- Hollow motor shaft of a robot joint: it drives a rigid wave generator at 3,030 rpm, with up to 1 N·m.
- Positions run from its output end, z = 0. A 13.4 mm tube passes through without touching.
- Seal lips: 16 mm at z 0.5 to 2; 19 mm at z 10.8 to 12.3.
- Wave generator: 17 mm bore, flats 16.2 apart, web z 5.5 to 9.5, pressed on from the output end, removable.
- Bearings: 20 × 27 × 4 mm at z 18.5 and 36. The first goes on from the output end and locates the shaft both ways, 120 N.
- Magnet rotor: 27 mm bore, z 26 to 35, bonded, fitted from the rear.
- Brake disc: sliding hexagon, 18 mm across flats, z 45.9 to 48.9, 0.4 N·m.
- Encoder hub: 17 mm bore, flat 8 mm from the axis, rests at z = 49.5, 2.5 long.
- The wave generator has no coupling, so its seat must run true with the bearings. 1,500 a year.

Two seal lips and a rigid wave generator decide this shaft. It is turned from quenched and tempered 42CrMo4, and the gear end is induction hardened. Seal tracks, wave generator seat and journals are then ground in one holding between centres.

- From the output end the diameters step up: 16, 17.01, 19 and 20.01 mm. Each part slides over the seal tracks without scratching them.
- The bore is 14 mm, which leaves 0.3 mm round the tube. At the flats the wall is 1.1 mm. There 1 N·m gives under 3 MPa, so torque does not set the wall.
- Grooves 1.3 mm wide take snap rings that hold the wave generator and the front bearing against their shoulders.
- A 29 mm collar stops the magnet rotor, on a 26.95 mm seat with room for glue.
- The hexagon is cut on a 19.6 mm diameter, so its corners are blunt and pass through the rear bearing's bore.
- A single flat at the rear end fixes the encoder's angle.

The model, in CadQuery:

```python
"""Rotor shaft."""

import math
import cadquery as cq

EDGE, LEAD_IN, BREAK = 0.3, 0.4, 0.15
GLUE_PLAY = 0.05
BEARING_PRESS = 0.01
CENTRING_PRESS = 0.01  # the wave generator is rigid, so its seat is a tight transition fit, which only centres
WAVE_Z = 8
WAVE_H = 6
CAM_WEB = 4
STATOR_Z = 31
STACK = 8
ROTOR_BORE = 27
ROTOR_H = 9
ROTOR_Z = STATOR_Z + (STACK - ROTOR_H) / 2
ROTOR_BEARING = (20, 27, 4)
INPUT_SEAL = (19, 27, 4)
TUBE_SEAL = (16, 22, 3)
FRONT_BEARING_Z = 23
REAR_BEARING_Z = 40.5
SNAP_SLOT = 1.3
CAM_GROOVE_D = 16.4
JOURNAL_GROOVE_D = 19.2
SHAFT_Z, SHAFT_TOP, SHAFT_BORE, LIP_LEAD_IN = 4.5, 56.5, 14, 0.5
CAM_SEAT, CAM_FLATS, CAM_SEAT_Z, JOURNAL_Z = 17, 16.2, 7.5, 20.2
ABUTMENT_D, COLLAR_D, COLLAR_T = 22, 29, 1.5
DISC_SEAT, DISC_FLATS, DISC_FLATS_Z = 19.6, 18, 50
MOTOR_HUB_SEAT, MOTOR_HUB_FLAT, MOTOR_HUB_Z = 17, 8, 54  # the flat is measured from the axis


def chamfered(corners):
    """A closed half section of (diameter, z) or (diameter, z, chamfer), with its chamfers cut."""
    points = []
    for before, (d, z, *size), after in zip(corners[-1:] + corners, corners, corners[1:] + corners[:1]):
        for other in (before, after) if size else ():
            share = size[0] / math.hypot((other[0] - d) / 2, other[1] - z)
            points.append((d + (other[0] - d) * share, z + (other[1] - z) * share))
        if not size:
            points.append((d, z))
    return points


def blank(start):
    """The outline around a seat's flats, on the plane where they start."""
    return cq.Workplane("XY", origin=(0, 0, start - SHAFT_Z)).circle(COLLAR_D / 2)


JOURNAL, CAM_D, MAGNET_SEAT, HUB_SEAT = ROTOR_BEARING[0] + BEARING_PRESS, CAM_SEAT + CENTRING_PRESS, ROTOR_BORE - GLUE_PLAY, MOTOR_HUB_SEAT - GLUE_PLAY
CAM_SHOULDER, FRONT_SHOULDER, REAR_JOURNAL_TOP = WAVE_Z + WAVE_H, FRONT_BEARING_Z + ROTOR_BEARING[2], REAR_BEARING_Z + ROTOR_BEARING[2] + 0.5
SHAFT = [(d, z - SHAFT_Z, *size) for d, z, *size in [
    (SHAFT_BORE, SHAFT_Z, BREAK), (TUBE_SEAL[0], SHAFT_Z, LIP_LEAD_IN), (TUBE_SEAL[0], CAM_SEAT_Z), (CAM_D, CAM_SEAT_Z, EDGE), (CAM_D, CAM_SHOULDER),
    (INPUT_SEAL[0], CAM_SHOULDER, EDGE), (INPUT_SEAL[0], JOURNAL_Z), (JOURNAL, JOURNAL_Z, EDGE), (JOURNAL, FRONT_SHOULDER), (ABUTMENT_D, FRONT_SHOULDER),
    (ABUTMENT_D, ROTOR_Z - COLLAR_T, 0.5), (COLLAR_D, ROTOR_Z - COLLAR_T, BREAK), (COLLAR_D, ROTOR_Z, BREAK), (MAGNET_SEAT, ROTOR_Z), (MAGNET_SEAT, ROTOR_Z + ROTOR_H, LEAD_IN),
    (ABUTMENT_D, ROTOR_Z + ROTOR_H), (ABUTMENT_D, REAR_BEARING_Z), (JOURNAL, REAR_BEARING_Z), (JOURNAL, REAR_JOURNAL_TOP), (DISC_SEAT, REAR_JOURNAL_TOP + 0.5),
    (DISC_SEAT, MOTOR_HUB_Z, LEAD_IN), (HUB_SEAT, MOTOR_HUB_Z), (HUB_SEAT, SHAFT_TOP, EDGE), (SHAFT_BORE, SHAFT_TOP, EDGE)]]
SHAFT_GROOVES = [(CAM_GROOVE_D, CAM_SHOULDER - CAM_WEB - SNAP_SLOT - SHAFT_Z), (JOURNAL_GROOVE_D, FRONT_BEARING_Z - SNAP_SLOT - SHAFT_Z)]  # root, lower flank

shaft = (
    cq.Workplane("XZ")
    .polyline([(d / 2, z) for d, z in chamfered(SHAFT)])
    .close()
    .revolve(360, (0, 0, 0), (0, 1, 0))
)
for root, z in SHAFT_GROOVES:
    shaft = shaft.cut(cq.Workplane("XY", origin=(0, 0, z)).circle(COLLAR_D / 2).circle(root / 2).extrude(SNAP_SLOT))

# for wave generator, brake disc and encoder hub
hub_flat = MOTOR_HUB_FLAT - GLUE_PLAY
cam_flats = blank(SHAFT_Z).rect(JOURNAL, CAM_FLATS).extrude(CAM_SHOULDER - SHAFT_Z)
disc_flats = blank(DISC_FLATS_Z).polygon(6, DISC_FLATS / math.cos(math.pi / 6)).extrude(MOTOR_HUB_Z - DISC_FLATS_Z)
motor_hub_flat = (
    blank(MOTOR_HUB_Z)
    .moveTo(0, (hub_flat - JOURNAL / 2) / 2)
    .rect(JOURNAL, hub_flat + JOURNAL / 2)
    .extrude(SHAFT_TOP - MOTOR_HUB_Z)
)

result = shaft.cut(cam_flats).cut(disc_flats).cut(motor_hub_flat)
```
